- Carries a thruster pod on a tilting shaft and brings its cable in, at 50 m depth in the sea.
- Datum: the tilt axis; x forward, y up.
- Shaft flange, 42 mm across: a pilot of 13.95 mm, 3 mm long; M5 threads on a 14.5 mm radius at 0°, 180° and 270°; a 5 mm dowel at 90° standing out 6 mm.
- The pod's flat is parallel to the flange, 16 mm outboard. Around (-35, 70) it has M4 threads at ±13, ±7.5, two 5 mm dowels at ±16 along x standing out 6 mm, and a 10 mm cable opening in the middle.
- The 7 mm cable comes from below through a bought M12 × 1.5 gland. All cable space beyond it stays dry.
- A fixed deck edge lies 2 mm inboard of the flange's face.
- Load: 130 N along the pod, 49 mm outboard of its flat; the shaft gives up to 15 N m over ±90°.
- 12 a year.

The deck's edge is only 2 mm away, so the arm has to be a flat plate that swings past it. I mill it from aluminium 6061-T6, 16 mm thick, and hard anodise it.

Strength is no issue: just above the hub, 130 N × 57 mm / (16 × 38² / 6) gives about 2 MPa, with about 3 MPa of shear from twist. The cable is the tighter limit. An M12 thread in the plate's edge leaves 2 mm on each side. It opens in a level chin, and above it an 8.5 mm bore climbs inside the arm to the pod's opening.

An O-ring groove, 18.5 mm in mean diameter, surrounds that opening and lies inside the screw pattern, so the screws stay in the water and need no seals.

At the hub, a 14 mm pilot bore centres the arm and a dowel takes the torque. Of the two dowel holes at the pod, one is a fit and the other has 0.1 mm play, so both go together. The M4 heads are sunk 6 mm, below the inboard face.

The model, in FreeCAD:

```python
"""Right arm."""

import math
import FreeCAD as App
import Part
from FreeCAD import Vector

SIDES = (-1, 1)  # aft and forward along x, down and up along y
PITCH = {2.5: 0.45, 3: 0.5, 4: 0.7, 5: 0.8, 8: 1.25, 10: 1.5, 12: 1.5, 16: 1.5}
CLEAR = {3: 3.4, 4: 4.5, 5: 5.5}
GROOVE = {2: (2.7, 1.55), 2.5: (3.3, 1.95), 3: (4, 2.35)}  # O-ring cord: width and depth of its groove
THREAD_L = {"cover": 4.8, "frame": 6.8, "controller": 7.3, "cap": 8.8, "saddle": 14.2, "bracket": 9.2, "radial": 8.7, "tray": 7.3, "plate": 10.1, "elbow": 6, "plug": 8, "button": 13,
            "mount": 8.1, "wing": 10.2, "adapter": 5.7, "arm": 7.1, "gland": 13, "runner": 9.2, "pod": 7, "cone": 9.1, "propeller": 9.2}  # depth of the tapped holes, by what goes into them
DOWN = Vector(0, 0, -1)
UP = Vector(0, 0, 1)


def polar(radius, angle):
    return radius * math.cos(math.radians(angle)), radius * math.sin(math.radians(angle))


def circle_of(radius, angles):
    return [polar(radius, angle) for angle in angles]


DECK_Z = 210
POD_Y = 30
POD_Z = DECK_Z - 10
TILT_Y = 65
TILT_Z = DECK_Z - 80
ARM_T = 16
ARM_HALF = 21
ARM_CROWN = 14
ARM_HUB_R = 21
ARM_CHIN = 13
ARM_THROAT = 34
ARM_HEAD = POD_Y - TILT_Y, POD_Z - TILT_Z
ARM_PLAN = [(ARM_HEAD[0] - ARM_HALF, ARM_CHIN, 3), *[(ARM_HEAD[0] + s * ARM_HALF, ARM_HEAD[1] + ARM_CROWN, 8) for s in SIDES], (ARM_HEAD[0] + ARM_HALF, ARM_THROAT, 20),
            (ARM_HUB_R, 12, 20), (ARM_HUB_R, -ARM_HUB_R, 20), (-ARM_HUB_R, -ARM_HUB_R, 20), (-ARM_HUB_R, ARM_CHIN, 3.5)]
PAD_SCREWS, PAD_DOWELS, ARM_COUNTERBORE = [(i * 13, j * 7.5) for i in SIDES for j in SIDES], circle_of(16, (0, 180)), (8, 6)
DOWEL_D, DOWEL_L, DOWEL_WAY = 5, 12, 5.1  # of the pod's two dowels, the second has play in the arm
PAD_WAY = 10
ARM_WAY = 8.5
ARM_WAY_L = 12
PAD_RING_D = 18.5
HUB_SCREWS, HUB_DOWEL, PILOT_D, PILOT_L = circle_of(14.5, (0, 180, 270)), polar(14.5, 90), 14, 3  # these screws are reached from under the pod


def outline(corners):
    """A face from corners (x, y, radius), all of them rounded."""
    points = [Vector(x, y, 0) for x, y, _ in corners]
    arcs = []
    for i, (x, y, radius) in enumerate(corners):
        corner = points[i]
        back = (points[i - 1] - corner).normalize()
        ahead = (points[(i + 1) % len(points)] - corner).normalize()
        half = back.getAngle(ahead) / 2
        trim = radius / math.tan(half)
        middle = (back + ahead).normalize() * (radius / math.sin(half) - radius)
        arcs.append((corner + back * trim, corner + middle, corner + ahead * trim))
    edges = []
    for i, arc in enumerate(arcs):
        edges.append(Part.LineSegment(arcs[i - 1][2], arc[0]).toShape())
        edges.append(Part.Arc(*arc).toShape())
    return Part.Face(Part.Wire(edges))


def drilled(d, depth, point, way=DOWN):
    return Part.makeCylinder(d / 2, depth, point, way)


def tapped(size, depth, point, way=DOWN):
    """A blind thread; the core hole runs two pitches further."""
    return [drilled(size, depth, point, way),
            drilled(size - PITCH[size], depth + 2 * PITCH[size], point, way)]


def reamed(d, depth, point, way=DOWN):
    """A blind hole for a dowel; the drill runs further."""
    return [drilled(d, depth, point, way),
            drilled(d - 0.2, depth + 1, point, way)]


def underneath(points, z):
    return [Vector(x, y, z) for x, y in points]


ARM_SCREWS, ARM_DOWELS = ([(ARM_HEAD[0] + x, ARM_HEAD[1] + y) for x, y in points] for points in (PAD_SCREWS, PAD_DOWELS))
ARM_GLAND, ARM_RISE = Vector(ARM_HEAD[0], ARM_CHIN, -ARM_T / 2), ARM_HEAD[1] - ARM_CHIN

width, depth = GROOVE[2]
arm = outline(ARM_PLAN).extrude(Vector(0, 0, -ARM_T))

holes = [drilled(PILOT_D, PILOT_L + 0.5, Vector(0, 0, -ARM_T), UP)]
for x, y in HUB_SCREWS:
    holes.append(drilled(CLEAR[5], ARM_T, Vector(x, y, 0)))
for point in underneath(ARM_SCREWS, -ARM_T):
    holes.append(drilled(*ARM_COUNTERBORE, point, UP))
    holes.append(drilled(CLEAR[4], ARM_T, point, UP))
holes += reamed(DOWEL_D, DOWEL_L / 2 + 0.5, Vector(*ARM_DOWELS[0], 0))
holes += reamed(DOWEL_D, DOWEL_L / 2 + 0.5, Vector(*HUB_DOWEL, -ARM_T), UP)
holes.append(drilled(DOWEL_WAY, DOWEL_L / 2 + 0.5, Vector(*ARM_DOWELS[1], 0)))

head = Vector(*ARM_HEAD, 0)
holes.append(drilled(PAD_WAY, ARM_WAY_L, head))
holes.append(drilled(PAD_RING_D + width, depth, head).cut(drilled(PAD_RING_D - width, depth, head)))

holes += tapped(12, THREAD_L["gland"], ARM_GLAND, Vector(0, 1, 0))
holes.append(drilled(ARM_WAY, ARM_RISE, ARM_GLAND, Vector(0, 1, 0)))

for hole in holes:
    arm = arm.cut(hole)

result = arm.removeSplitter()
Part.show(result)
```
